Fingers and dust must be kept off a belt stage on the side of a linear axis, and this part forms the top, bottom and outer wall of its cover; flat end plates are welded in later. Take the drive shaft's axis and the face of the motor plate as datum. The large wheel with its belt has a radius of 37.4 mm and reaches 43 mm out from the face. The motor pulley, 67 mm behind, reaches 46 mm out with a radius of 16. The motor plate ends 117 mm behind the axis, and between 34 and 105 mm behind it rises to 43 mm above. The body's end block begins 50 mm ahead of the axis. The machine's bed lies 45 mm below, and load plates pass 52 mm above. 500 a year.

At 500 a year a bent sheet needs no die of its own, so the shell is a plain channel: 2 mm 5052-H32, laser-cut, bent twice and tumbled, then painted after welding.

It is 84 mm high, centred on the shaft. Inside, that leaves 2.6 mm above and below the large wheel's belt, and outside, 3 mm to the bed. The depth of 53 mm puts the outer wall 5 mm clear of the motor pulley.

The length of 168 mm runs from 1 mm short of the end block to 2 mm past the motor plate, so a 2 mm end plate can lap the plate's end.

Both long edges have an outside radius of 8 mm. The inside radius of 6 mm is three times the sheet's thickness, which this alloy bends without cracking. The upper leg's edge bears on the raised part of the motor plate.

CAD program (FreeCAD, mm):

```python
"""Cover shell. A channel with rounded edges, which bears on the motor plate.

X runs backward and Z upward from the drive shaft's axis. The motor plate's face lies at Y = -40, and the cover reaches out from it along -Y.
"""

import FreeCAD as App
import Part
from FreeCAD import Vector

DRIVE_Y = 40
COVER_X, COVER_H, COVER_DEPTH, COVER_T, COVER_R = (-49, 119), 84, 53, 2, 8
COVER_Y = -DRIVE_Y - COVER_DEPTH


def block(x0, x1, y0, y1, z, radius):
    """A box from -z to z, with its two long edges at y0 rounded."""
    box = Part.makeBox(x1 - x0, y1 - y0, 2 * z, Vector(x0, y0, -z))
    edges = [e for e in box.Edges
             if abs(e.CenterOfMass.y - y0) < 1e-6 and abs(abs(e.CenterOfMass.z) - z) < 1e-6]
    return box.makeFillet(radius, edges)


z, t, inner = COVER_H / 2, COVER_T, COVER_R - COVER_T
outside = block(COVER_X[0], COVER_X[1], COVER_Y, -DRIVE_Y, z, COVER_R)
# The hollow runs out past both ends and the open side
hollow = block(COVER_X[0] - 1, COVER_X[1] + 1, COVER_Y + t, -DRIVE_Y + 1, z - t, inner)

result = outside.cut(hollow)
Part.show(result)
```
